This link joins the shoulder and elbow of a robot, whose parallel axes are 870 mm apart. Sideways from the forearm's centre plane, the shoulder reducer's output face lies at 206 mm (245 mm pilot, twelve M16 on 190 mm, 10 mm dowel) and the elbow reducer's at 122 mm (160 mm pilot, twelve M12 on 124 mm, 8 mm dowel). Screws enter from the far side. Peak shoulder torque is 7,800 N m, and 131 kg hangs in the forearm's plane. The elbow's stop lug sweeps to 168 mm radius and 153 mm sideways; the link must stop it both ways. It must also meet two shoulder buffers, centred at 226 mm radius and 128 mm sideways. Nine leads enter and eight leave through 104 × 140 mm gland plates; the ninth earths the link. Indoors, coolant mist; 300 a year.

The hanging mass lies well beside the link: 131 × 9.81 × 0.236 m ≈ 300 N m of twist. A closed box resists that best, and its hollow also takes the leads. Sand-cast ductile iron gives box, hubs and stops in one piece.

The beam is about 200 mm wide, with walls of about 10 mm. Even with the whole 7,800 N m on its slimmest part, near the elbow, bending stress is about 27 MPa, so stiffness rules and not strength. The screw floors are 25 mm at the shoulder and 24 mm at the elbow, spot-faced for the heads. Open pockets on the far side let a wrench reach them.

The beam's inner side stays at least 12 mm clear of the sweeping lug. Two blocks under the elbow hub reach in to carry its buffers, and a dog by the shoulder meets the other pair. The outside drafts 1° both ways from one parting plane. Reducer seats are milled from one side, port faces from the other.

The model, in build123d:

```python
"""Lower arm. J2 is the shoulder's axis, and J3 the elbow's.

The origin lies on J2 in the forearm's centre plane: y points sideways to the link, z to J3, and -x forward.
J2_AT stands in the robot's own frame, and lends only its y.
"""

import math
from dataclasses import dataclass, replace
from functools import cache
from build123d import *

J2_AHEAD, J2_HEIGHT = 200, 550
ARM_LENGTH = 870
STOCK = 3  # on each machined face of a casting
LEAD_IN = 0.8  # chamfer at the mouth of a seat
CAST_TICK = 1.5
PITCH = {3: 0.5, 4: 0.7, 5: 0.8, 6: 1, 8: 1.25, 10: 1.5, 12: 1.75, 16: 2}
TAP_DRILL = {3: 2.5, 4: 3.3, 5: 4.2, 6: 5, 8: 6.8, 10: 8.5, 12: 10.2, 16: 14}
CLEARANCE = {3: 3.4, 4: 4.5, 5: 5.5, 6: 6.6, 8: 9, 10: 11, 12: 13.5, 16: 17.5}
GROOVES = {2: (1.5, 2.8), 3: (2.5, 4)}  # for O-rings, by cord: depth, width
GASKET_SET = 0.8
DRILL_POINT, JIG_POINT = 140, 118  # carbide, and HSS
X, Y, Z = Vector(1, 0, 0), Vector(0, 1, 0), Vector(0, 0, 1)


def facing(origin, normal, x_dir=None):
    """A face's plane: its normal points out of the metal."""
    return Plane(origin, x_dir=x_dir or (Y if abs(Vector(normal).X) > 0.99 else X), z_dir=normal)


def leaning(angle, draft):
    """The normal of a cast wall that looks toward angle and leans back by its draft."""
    return Vector(*polar(1, angle), math.tan(math.radians(draft))).normalized()


def polar(r, angle, centre=(0, 0)):
    return centre[0] + r * math.cos(math.radians(angle)), centre[1] + r * math.sin(math.radians(angle))


def circle_of(d, count, start=0):
    return [polar(d / 2, start + 360 * k / count) for k in range(count)]


def corners_of(u, v):
    return [(-u / 2, -v / 2), (u / 2, -v / 2), (u / 2, v / 2), (-u / 2, v / 2)]


def pair_of(u):
    return [(-u / 2, 0), (u / 2, 0)]


def mirrored(half):
    """A whole outline from its half on the side of +v."""
    return [*half, *((p[0], -p[1], *p[2:]) for p in reversed(half) if p[1])]


@dataclass(frozen=True)
class Holes:
    """A pattern of holes that starts on a plane. sink: a counterbore or spot face (diameter, height) above it."""
    plane: Plane
    points: list
    d: float
    depth: float
    kind: str = "drill"  # or "tap", "ream"
    through: bool = False
    sink: tuple = None
    point: int = DRILL_POINT

    @property
    def drilled(self):
        """Diameter and depth of the drill's full body."""
        d = {"drill": self.d, "tap": TAP_DRILL.get(self.d), "ream": self.d - 0.2}[self.kind]
        spare = self.through or self.kind == "ream" and self.point != JIG_POINT  # a jig reams to the floor
        return d, self.depth + (3 * PITCH[self.d] if self.kind == "tap" else 1.5 * spare)

    @property
    def reach(self):
        """How deep the finished diameter goes."""
        return self.depth + self.through * (2 * PITCH[self.d] if self.kind == "tap" else 0.5)

    def places(self, above=0):
        return [self.plane.location * Pos(u, v, above) for u, v in self.points]

    def from_behind(self):
        """The same through holes, drilled from their far side."""
        plane = self.plane.offset(-self.depth)
        return replace(self, plane=facing(plane.origin, -plane.z_dir, plane.x_dir), points=[(u, -v) for u, v in self.points],
            depth=self.depth + (self.sink or (0, 0))[1], sink=None)

    def opposite(self, play=0.2):
        """The holes that take the free ends of dowels pressed into these: a pilot centres the piece, and the dowel only clocks it."""
        return Holes(facing(self.plane.origin, -self.plane.z_dir, self.plane.x_dir), [(u, -v) for u, v in self.points], self.d + play, self.depth + 1)

    def within(self, place):
        """The same holes in the coordinates of a piece that stands at place."""
        return replace(self, plane=Plane(as_location(place).inverse() * self.plane.location))

    def threads(self):
        return [{"male": False, "d": self.d, "pitch": PITCH[self.d], "from": list(a.position), "to": list(b.position)}
            for a, b in zip(self.places(), self.places(-self.depth))]


@dataclass(frozen=True)
class Bolts:
    """Cap screws whose threads start on a plane, and whose heads bear grip above it."""
    plane: Plane
    points: list
    size: int
    length: int
    grip: float

    def taps(self, through=None):
        return Holes(self.plane, self.points, self.size, through or math.ceil(self.length - self.grip + 2 * PITCH[self.size]), "tap", bool(through))

    def clear(self, sink=None, thick=None):
        return Holes(self.plane.offset(self.grip), self.points, CLEARANCE[self.size], thick or self.grip, through=True, sink=sink)


@dataclass(frozen=True)
class Seat:
    """A faced ring and the bores in it: steps of (diameter, depth below the plane), round a cored hole."""
    plane: Plane
    face: float
    steps: tuple
    cored: float
    lead_in: float = LEAD_IN

    def bores(self):
        """Diameter, top, depth and lead-in of each step; a shallow relief has no lead-in."""
        tops = (0, *(depth for _, depth in self.steps))
        return [(d, top, depth, self.lead_in * (depth - top > 3)) for (d, depth), top in zip(self.steps, tops)]


@dataclass(frozen=True)
class ORing:
    """An O-ring about z, with its middle at z."""
    bore: float
    cord: float
    z: float
    in_face: bool = False


def on_shaft(d, cord, z):
    return ORing(d - 2 * GROOVES[cord][0], cord, z)


@dataclass(frozen=True)
class Flat:
    """A milled face: a rectangle on a plane, with all the metal to height above it."""
    plane: Plane
    u: float
    v: float
    height: float = STOCK + 1
    radius: float = 10


@dataclass(frozen=True)
class Tick:
    """A V-groove along a plane's x. A joint stands at zero when its two ticks are in line."""
    plane: Plane
    length: float
    depth: float = CAST_TICK


@dataclass(frozen=True)
class Round:
    """A turned shape along z. outside and inside: (diameter, z at its end) for each length, from z = start."""
    outside: tuple
    inside: tuple = ()
    start: float = 0
    edge: float = 0.5

    def line(self, inner=False):
        """The contour as (radius, z), with its outer corners chamfered."""
        steps, way, points, z0 = self.inside if inner else self.outside, -1 if inner else 1, [], self.start
        for k, (d, z1) in enumerate(steps):
            for z, other, along in ((z0, k - 1, 1), (z1, k + 1, -1)):
                step = way * (d - steps[other][0]) / 2 if 0 <= other < len(steps) else self.edge
                c = 0 if not d else step if step < 1.5 * self.edge else self.edge
                points += [(d / 2 - way * c, z), (d / 2, z + along * c)][::along] if c > 0 else [(d / 2, z)]
            z0 = z1
        return [p for k, p in enumerate(points) if k == 0 or math.dist(p, points[k - 1]) > 1e-6]

    @property
    def end(self):
        return self.outside[-1][1]

    @property
    def volume(self):
        lengths = lambda steps: sum(math.pi * d * d / 4 * (z - z0) for (d, z), z0 in zip(steps, (self.start, *(z for _, z in steps))))
        return lengths(self.outside) - lengths(self.inside)

    def section(self):
        return self.line() + (self.line(True)[::-1] or [(0, self.end), (0, self.start)])


def as_location(place):
    return place.location if isinstance(place, Plane) else place


def outline(points, plane=Plane.XY):
    """A sketch through (u, v) or (u, v, corner radius)."""
    with BuildSketch() as sketch:
        turn = sum(a[0] * b[1] - a[1] * b[0] for a, b in zip(points, [*points[1:], points[0]]))
        Polygon(*[p[:2] for p in (points if turn > 0 else points[::-1])], align=None)
        for u, v, *radius in points:
            if radius:
                fillet(sketch.vertices().sort_by_distance((u, v, 0))[0], radius[0])
    return plane.location * sketch.sketch


def oblong(u, v, radius, plane=Plane.XY):
    with BuildSketch() as sketch:
        RectangleRounded(u, v, radius) if radius else Rectangle(u, v)
    return plane.location * sketch.sketch


def spin(points, plane=Plane.XY, mode=Mode.ADD):
    """Revolves a section of (radius, height) about the plane's normal."""
    return revolve(plane.location * outline(points, Plane.XZ), Axis(plane.origin, plane.z_dir), mode=mode)


def rod(plane, d, low, high, mode=Mode.ADD, draft=0):
    spin([(0, low), (d / 2, low), (d / 2 - (high - low) * math.tan(math.radians(draft)), high), (0, high)], plane, mode)


def cut_holes(*patterns):
    cutters = []
    for holes in patterns:
        d, deep = holes.drilled
        section = [(holes.d / 2, -holes.reach), (holes.d / 2, 0)]
        if holes.through:
            section = [(0, -holes.reach), *section]
        else:
            section = [(0, -deep - d / 2 / math.tan(math.radians(holes.point / 2))), (d / 2, -deep),
                *([(d / 2, -holes.reach), section[0]] if holes.kind != "drill" else []), section[1]]
        mouth, high = holes.sink or (holes.d, 1)
        section += [*([(mouth / 2, 0)] if holes.sink else []), (mouth / 2, high), (0, high)]
        with BuildPart(mode=Mode.PRIVATE) as tool:
            spin(list(dict.fromkeys(section)))
        cutters += [place * tool.part for place in holes.places()]
    add(cutters, mode=Mode.SUBTRACT)


def cut_seats(*seats):
    cutters = []
    for seat in seats:
        section = [(0, STOCK + 1), *([(seat.face / 2, STOCK + 1), (seat.face / 2, 0)]
            if seat.face else [(seat.steps[0][0] / 2 + seat.lead_in, STOCK + 1)])]
        for d, top, depth, lead_in in seat.bores():
            section += [*[(d / 2 + lead_in, -top)] * (lead_in > 0), (d / 2, -top - lead_in), (d / 2, -depth)]
        cutters.append(spin([*section, (0, section[-1][1])], seat.plane, Mode.PRIVATE))
    add(cutters, mode=Mode.SUBTRACT)


def cut_flats(*flats):
    add([extrude(oblong(flat.u, flat.v, flat.radius, flat.plane), flat.height, mode=Mode.PRIVATE) for flat in flats], mode=Mode.SUBTRACT)


def cut_ticks(*ticks):
    for tick in ticks:
        high = tick.depth + 1
        with BuildSketch(mode=Mode.PRIVATE) as mouth:
            SlotCenterToCenter(tick.length, 2 * high)
        extrude(tick.plane.offset(1).location * Rot(180, 0, 0) * mouth.sketch, high - 0.05, taper=45, mode=Mode.SUBTRACT)


@dataclass(frozen=True)
class Reducer:
    """Two-stage cycloidal reducer. The case's flange lies on z = 0, the output faces +z, the motor is at -z."""
    flange: tuple  # diameter, thickness
    pilot: int
    back: int
    front: int
    output: tuple  # diameter, z of its face
    spigot: tuple
    bore: tuple  # of the carrier, as Round.inside
    input: Round
    ratio: float
    kg: float
    name: str

    @property
    def o_ring(self):
        return on_shaft(self.pilot, 3, -5.5)


J2_REDUCER = Reducer((325, 28), 284, 26, 76, (245, 90), None, ((54, 38), (32, 90)), Round(((52, 36), (30, 60)), ((35, 22), (11, 60)), -48), 129, 44,
    "cycloidal reducer RV-320E, 3136 N m, with main bearings and output seal")
J3_REDUCER = Reducer((221, 20), 186, 28, 42, (160, 52), None, ((40, -18), (24, 52)), Round(((38, -20), (22, 30)), ((24, -32), (9, 30)), -81), 102.18,
    14, "cycloidal reducer RV-125N, 1225 N m, with main bearings and output seal")
REAR_BOX = dict(front=280, back_low=405, back_high=383, half=143, top=197, wall=10)
EARTH_BOLT = Bolts(facing((REAR_BOX["front"] + REAR_BOX["wall"] + 2, -55, 146), X), [(0, 0)], 6, 12, 1.7)
J1_MARK = facing((-197, 0, 149), leaning(180, 1), -Y)
J1_MARK_BOLTS = Bolts(J1_MARK, pair_of(18), 3, 8, 2)
DRUM_BACK = 100
J2_AT = facing((-J2_AHEAD, 116, J2_HEIGHT), Y)
BUFFER_FLOOR = 4
J2_MARK_AHEAD = 38
PORT = (64, 100)
PORT_COVER = (104, 140, 3)
PORT_SCREWS = corners_of(84, 120)
TURRET_PORT = facing((112, DRUM_BACK + 2, 440), Y)
TURRET_PORT_BOLTS = Bolts(TURRET_PORT, PORT_SCREWS, 5, 12, GASKET_SET + PORT_COVER[2])
SHOULDER_HUB, ELBOW_HUB, ARM_WALL, ARM_PARTING = 191, 120, 10, 195
ARM_HALF_LOW, ARM_HALF_HIGH, ARM_FLARE, ARM_EDGE = 111, 99, 460, 8
ARM_INNER = [(186, -200), (186, 220, 900), (165, 740, 900), (165, 1005)]
ARM_OUTER = [(204, 1005), (264, 770, 700), (330, 230, 460), (274, -30, 700), (204, -200)]
ARM_ROOM = [(196, 110), (196, 220, 900), (175, 740, 900), (175, 770), (252, 770), (319, 230, 450), (293, 110)]
SHOULDER_FACE, ELBOW_FACE = 103, 107
J3_SEAT_Y = 70
ARM_J2_AT, ARM_J3_AT = facing((0, J2_AT.origin.Y, 0), Y), facing((0, J3_SEAT_Y, ARM_LENGTH), Y)
J2_OUTPUT_BOLTS = Bolts(ARM_J2_AT.offset(J2_REDUCER.output[1]), circle_of(190, 12, 15), 16, 45, 23)
J3_OUTPUT_BOLTS = Bolts(ARM_J3_AT.offset(J3_REDUCER.output[1]), circle_of(124, 12, 15), 12, 40, 22)
J2_DOWEL = Holes(facing(J2_OUTPUT_BOLTS.plane.origin, -Y), circle_of(190, 1), 10, 12, "ream", point=JIG_POINT)
J3_DOWEL = Holes(facing(J3_OUTPUT_BOLTS.plane.origin, -Y), circle_of(124, 1), 8, 10, "ream", point=JIG_POINT)
ARM_EARTH_BOLT, ARM_EARTH_BOSS = replace(EARTH_BOLT, plane=facing((0, 204, 345), Y, -Z)), 26  # behind the inlet
ARM_PORTS = [facing((0, 329, 320), Y), facing((0, 291, 650), Y)]  # cable inlet and outlet
PORT_BOLTS = [replace(TURRET_PORT_BOLTS, plane=plane) for plane in ARM_PORTS]
SHOULDER_ROOM = [(177, SHOULDER_FACE - STOCK - 1), (175, 195, 10), (140, 195), (139, 196), (119.5, 196), (119, 203), (66, 203), (64, 210)]
ELBOW_HUB_ROOM = [(93, ELBOW_FACE - STOCK - 1), (92.5, 113), (77, 113), (76.5, 119), (46, 119), (44, 126)]
POCKET_SIDES = [[(122, 231, 4), (142, 209, 10), (170, 209, 6), (174, 340)], [(80, 146, 3), (86, 130, 3), (102, 130, 6), (106, 280)]]
ARM_POCKETS = [(z, side[2][0], side[0][1]) for z, side in zip((0, ARM_LENGTH), POCKET_SIDES)]  # z, radius, floor
J2_PAD = [(190, [(-112, 150), (30, 180), (30, 268), (-112, 254)]), (156, [(-94, 160), (8, 184), (8, 252), (-94, 238)])]
J2_DOG, J2_DOG_TOP = [(-42, 186), (-8, 186), (-8, 246, 4), (-55, 246, 4)], 113  # meets the J2 buffers
J2_TICKS = [Tick(facing((-J2_MARK_AHEAD, J2_DOG_TOP, 214), -Y, Z), 26), Tick(facing((38, 185.5, 260), -Y, Z), 28)]  # on the dog, and on the beam
J3_BLOCK_ANGLE, J3_BLOCK_RADIUS, J3_BLOCK_HALF, J3_BLOCK_LENGTH = 30, 145, 16, 56
J3_BLOCK_TOP, J3_BLOCK_FOOT, J3_BLOCK_FLANK, J3_BUFFER_Y = 117, 176, 11, 138
REAR_BLOCK, J3_MARK_ASIDE = Rot(0, -J3_BLOCK_ANGLE, 0), J3_BLOCK_FLANK - J3_BLOCK_HALF
J3_MARK = Plane(Pos(0, 0, ARM_LENGTH) * REAR_BLOCK * facing((J3_MARK_ASIDE, J3_BLOCK_TOP, -132), -Y).location)
J3_MARK_BOLTS = replace(J1_MARK_BOLTS, plane=J3_MARK)


def block_side(side):
    """The outer flank of a J3 stop block: side -1 is the front one."""
    turn = Rot(0, -side * J3_BLOCK_ANGLE, 0)
    return Plane(Pos(0, 0, ARM_LENGTH) * turn * facing((side * J3_BLOCK_FLANK, J3_BUFFER_Y, -J3_BLOCK_RADIUS),
        (side, -math.tan(math.radians(1)), 0), Z).location)


J3_BUFFER_BOLTS = [Bolts(block_side(side), pair_of(20), 6, 16, BUFFER_FLOOR) for side in (-1, 1)]
ARM_SEATS = dict(
    j2_rim=Seat(facing((0, SHOULDER_FACE, 0), -Y), 392, (), 346),
    j2=Seat(facing((0, 199, 0), -Y), 270, ((J2_REDUCER.output[0], 7),), 130),
    j3_rim=Seat(facing((0, ELBOW_FACE, ARM_LENGTH), -Y), 250, ((192, 9), (J3_REDUCER.output[0], 15)), 90))
ARM_FLATS = [Flat(plane, PORT_COVER[0] + 14, PORT_COVER[1] + 14) for plane in ARM_PORTS]
ARM_GATE = Flat(facing((0, ARM_PARTING, 2 - SHOULDER_HUB), -Z), 90, 230, 7, 0)
ARM_HOLES = dict(
    j2_grease=Holes(facing((0, ARM_POCKETS[0][2], 0), Y), circle_of(90, 2), 8, 21, "tap", True),
    j3_grease=Holes(facing((0, ARM_POCKETS[1][2], ARM_LENGTH), Y), circle_of(50, 2), 8, 20, "tap", True),
    j2=J2_OUTPUT_BOLTS.clear((28, 4)), j3=J3_OUTPUT_BOLTS.clear((22, 4)), j2_dowel=J2_DOWEL, j3_dowel=J3_DOWEL,
    earth=ARM_EARTH_BOLT.taps(), mark=J3_MARK_BOLTS.taps(),
    inlet=PORT_BOLTS[0].taps(), outlet=PORT_BOLTS[1].taps(), front_buffer=J3_BUFFER_BOLTS[0].taps(), rear_buffer=J3_BUFFER_BOLTS[1].taps())
SIDES = (1, -1)  # the two ways from the parting, and the rear and front stop blocks


def side_view(y):
    """For outlines in (x, z) that are extruded toward -y from y."""
    return facing((0, y, 0), -Y)


def end_view(x):
    """For outlines in (y, z) that are extruded toward +x from x."""
    return facing((x, 0, 0), X)


def closed(half):
    """A section for spin, closed along the axis."""
    return [(0, half[0][1]), *half, (0, half[-1][1])]


@cache
def arm_outside():
    with BuildSketch() as plan:
        Circle(SHOULDER_HUB)
        with Locations((0, ARM_LENGTH)):
            Circle(ELBOW_HUB + 1)
        add(outline([(-ARM_HALF_LOW, 0), (ARM_HALF_LOW, 0), (ARM_HALF_HIGH, ARM_LENGTH), (-ARM_HALF_HIGH, ARM_LENGTH)]))
        fillet(plan.vertices().filter_by_position(Axis.Y, 100, 300), ARM_FLARE)
        fillet(plan.vertices().filter_by_position(Axis.Y, 700, ARM_LENGTH - 20), 200)
    with BuildPart() as part:
        for way in SIDES:  # the plan, drafted both ways from the parting, and trimmed to the side profile
            extrude(side_view(ARM_PARTING).location * plan.sketch, way * 140, taper=1)
        extrude(outline(ARM_INNER + ARM_OUTER, end_view(-250)), 500, mode=Mode.INTERSECT)
        fillet([e for e in part.edges() if abs(e.center().Y - ARM_PARTING) > 5 and abs(e.tangent_at(0.5).Y) < 0.7
            and abs(e.center().X) + abs(e.center().Z - 400) / 20 > 15 and not (e.geom_type == GeomType.LINE and abs(e.tangent_at(0).X) > 0.99)],
            ARM_EDGE)
        # the two hubs, and the boss for the J2 output screws
        rod(side_view(ARM_PARTING - 1), 2 * SHOULDER_HUB - 1, 0, ARM_PARTING - 1 - SHOULDER_FACE + STOCK, draft=1)
        rod(facing((0, ARM_PARTING - 1, ARM_LENGTH), -Y), 2 * ELBOW_HUB + 1, 0, ARM_PARTING - 1 - ELBOW_FACE + STOCK, draft=1)
        rod(facing((0, 205, 0), Y), 260, 0, ARM_POCKETS[0][2] - 205 + 1, draft=5)
        for plane in ARM_PORTS:
            extrude(oblong(PORT_COVER[0] + 6, PORT_COVER[1] + 6, 12, plane.offset(-24)), 24 + STOCK, taper=2)
        for side in SIDES:  # J3 stop blocks
            flank = block_side(side)
            across = Vector(flank.z_dir.X, 0, flank.z_dir.Z).normalized()
            rise = J3_BLOCK_FOOT - flank.origin.Y
            foot = facing(flank.origin - across * J3_BLOCK_HALF + flank.x_dir * math.copysign(4, flank.x_dir.Z) + Y * rise, -Y, across)
            with BuildPart() as block:
                extrude(oblong(2 * (J3_BLOCK_HALF + rise * math.tan(math.radians(1))), J3_BLOCK_LENGTH, 5, foot), J3_BLOCK_FOOT - J3_BLOCK_TOP,
                    taper=1)
                fillet(block.edges().group_by(Axis.Y)[0], 2)
        loft([outline(points, side_view(y)) for y, points in J2_PAD])
        extrude(outline(J2_DOG, side_view(J2_PAD[1][0] + 1)), J2_PAD[1][0] + 1 - J2_DOG_TOP, taper=1)
        cut_ticks(*J2_TICKS)
    return part.part


@cache
def arm_hollow():
    """The room in the beam, with its two ports."""
    with BuildPart() as part:
        extrude(outline(ARM_ROOM, end_view(-150)), 300)
        extrude(outline(mirrored([(100, 150), (212, ARM_HALF_LOW - ARM_WALL - 4, 300), (ARM_LENGTH, ARM_HALF_HIGH - ARM_WALL - 1)]),
            facing((0, 0, 0), Y, Z)), 400, mode=Mode.INTERSECT)
        fillet([e for e in part.edges() if abs(e.tangent_at(0.5).Z) > 0.5 and e.center().Z > 230], ARM_EDGE)
        for z, r, _ in ARM_POCKETS:
            rod(facing((0, 0, z), Y), 2 * (r + ARM_WALL + 2), 100, 400, Mode.SUBTRACT)
        rod(ARM_EARTH_BOLT.plane, ARM_EARTH_BOSS, -20, 0, Mode.SUBTRACT, 5)
        for plane in ARM_PORTS:
            extrude(oblong(*PORT, 24, plane.offset(-50)), 50 + STOCK + 1)
    return part.part


@cache
def arm_recesses():
    """The hollows of the two hubs, with draft."""
    with BuildPart() as part:
        for z, room, pocket in zip((0, ARM_LENGTH), (SHOULDER_ROOM, ELBOW_HUB_ROOM), POCKET_SIDES):
            spin(closed(room), facing((0, 0, z), Y))
            spin(closed(pocket), facing((0, 0, z), Y))
    return part.part


with BuildPart() as part:
    add(arm_outside())
    add([arm_hollow(), arm_recesses()], mode=Mode.SUBTRACT)
    cut_seats(*ARM_SEATS.values())
    cut_flats(*ARM_FLATS, ARM_GATE)
    cut_holes(*ARM_HOLES.values())

result = part.part
```
